A steel air tank, 396 mm across with a wall of only 3 mm, rests on two plate feet. Something has to go between each foot and the tank, so that the edge of the plate doesn't bear straight on the thin wall. That is this part; we need 3,000 a year.

Measure from the tank's axis, in the middle plane of the foot. The foot's upright plate is 8 mm thick, centred on that plane, and cradles the tank for 39° either side of the bottom. Its curved edge will be cut to suit your part. It is joined to your part by a 3 mm fillet weld on each face, and your part is welded to the tank all round its edge.

Each foot carries 690 N when the tank is full of water, and 125 Nm about the tank's axis when pipes are tightened.

The job is to widen a narrow line of load. I use a strip 45 mm wide, which reaches 18.5 mm beyond the foot's plate on each side, and 3 mm thick to match the wall that it is welded to. The turning load is small: 125 Nm at a radius of 201 mm is about 620 N along the weld.

The strip wraps 84°, so it runs 3°, or about 10 mm, past each end of the cradle and leaves room to finish the foot's weld. Its corners are rounded to 4 mm, so the weld to the tank can run round them without a sharp turn.

That weld shuts in a film of air, which expands with the heat. A 4 mm vent lets it out. It lies 14 mm off the middle plane, clear of the foot's fillet, which ends at 7 mm.

It is P355, like the tank wall, laser-cut flat with its vent and rolled to an inside radius of 198 mm.

CAD program (build123d, mm):

```python
"""Saddle pad. Spreads the load of the web over the thin shell; its origin is on the tank's axis."""

from build123d import *

TANK_D = 396
OUTER_R = TANK_D / 2
PAD_WIDTH, PAD_THICK, PAD_WRAP, PAD_CORNER = 45, 3, 84, 4
VENT_D, VENT_OFFSET = 4, 14  # lets the air out from under the pad while it is welded

with BuildPart() as pad:
    with BuildSketch(Plane.XY.rotated((-90 - PAD_WRAP / 2, 0, 0))):
        with Locations((0, OUTER_R + PAD_THICK / 2)):
            Rectangle(PAD_WIDTH, PAD_THICK)
    revolve(axis=Axis.X, revolution_arc=PAD_WRAP)
    fillet(pad.edges().group_by(SortBy.LENGTH)[0], PAD_CORNER)
    with Locations((VENT_OFFSET, 0, 0)):
        Hole(VENT_D / 2)

result = pad.part
```
